Above the knee of an artificial leg, a turntable lets the wearer swing the shin aside; this part keeps the turntable in its aluminium body while letting it turn by hand. From the body's lower seat, the turntable's flange is 36.9 mm in diameter and reaches up to 3.7 mm; above it a neck of 32.6 mm continues. The body has an M40 × 0.75 thread from 3.6 mm to its rim at 6.7 mm. Nothing may stand above the rim, because a tilted adapter sweeps just over it. When the wearer stands on the toe, one side of the flange lifts with about 2.5 kN. It is exposed to rain and sweat; 200 a year.

Only 3 mm of height is free between flange and rim, so the retainer is a flat threaded ring, 2.95 mm thick, flush with the rim. The M40 × 0.75 thread is fine enough to give about three turns in that height. Its 33 mm bore clears the neck by 0.2 mm all round and overlaps the flange by about 2 mm; a 0.4 mm chamfer under its edge leaves about 1.6 mm of that to bear. Spread over half the circle, 2.5 kN presses with about 30 MPa.

Screwed in flush with the rim, the ring leaves the flange 0.05 mm of play, enough to turn by hand without a rattle. Two blind 1.5 mm holes in the top take a pin spanner; they are 1.7 mm deep, so they don't break through to the sliding face. The ring is specified in stainless 303, which turns easily, but its sulphides let salty sweat pit it, and blackening hardly protects it. So the steel must change to 316L, which turns more slowly but costs little more at 200 a year; it is blackened for looks. Grease on the flange keeps it from galling on the turntable's stainless steel. Locking compound holds the thread.

CAD program (OpenSCAD, mm):

```openscad
// Rotator ring, top up, at its height in the body: z = 0 lies 17.3 mm below the body's lower seat.

$fn = 96;
eps = 0.01;

DRILL_POINT = 0.18;  // of the diameter, at 140 degrees

ROTATOR_TOP = 24;
RING_R = 20;
RING_UNDER = 21.05;
TABLE_NECK_R = 16.3;
ROTATOR_RING = [
    [TABLE_NECK_R + 0.6, RING_UNDER],
    [RING_R - 0.45, RING_UNDER],
    [RING_R, RING_UNDER + 0.45],
    [RING_R, ROTATOR_TOP - 0.45],
    [RING_R - 0.45, ROTATOR_TOP],
    [TABLE_NECK_R + 0.2, ROTATOR_TOP],
    [TABLE_NECK_R + 0.2, RING_UNDER + 0.4]
];
RING_HOLE_D = 1.5;
RING_HOLE_DEPTH = 1.7;
RING_HOLE_Y = 18.1;

// Drilled down from z = 0, with the drill's point below the full depth
module drill(d, depth) {
    rotate_extrude()
        polygon([
            [0, -depth - DRILL_POINT * d],
            [d / 2, -depth],
            [d / 2, eps],
            [0, eps]
        ]);
}

difference() {
    rotate_extrude()
        polygon(ROTATOR_RING);

    for (s = [-1, 1])
        translate([0, s * RING_HOLE_Y, ROTATOR_TOP])
            drill(RING_HOLE_D, RING_HOLE_DEPTH);
}
```
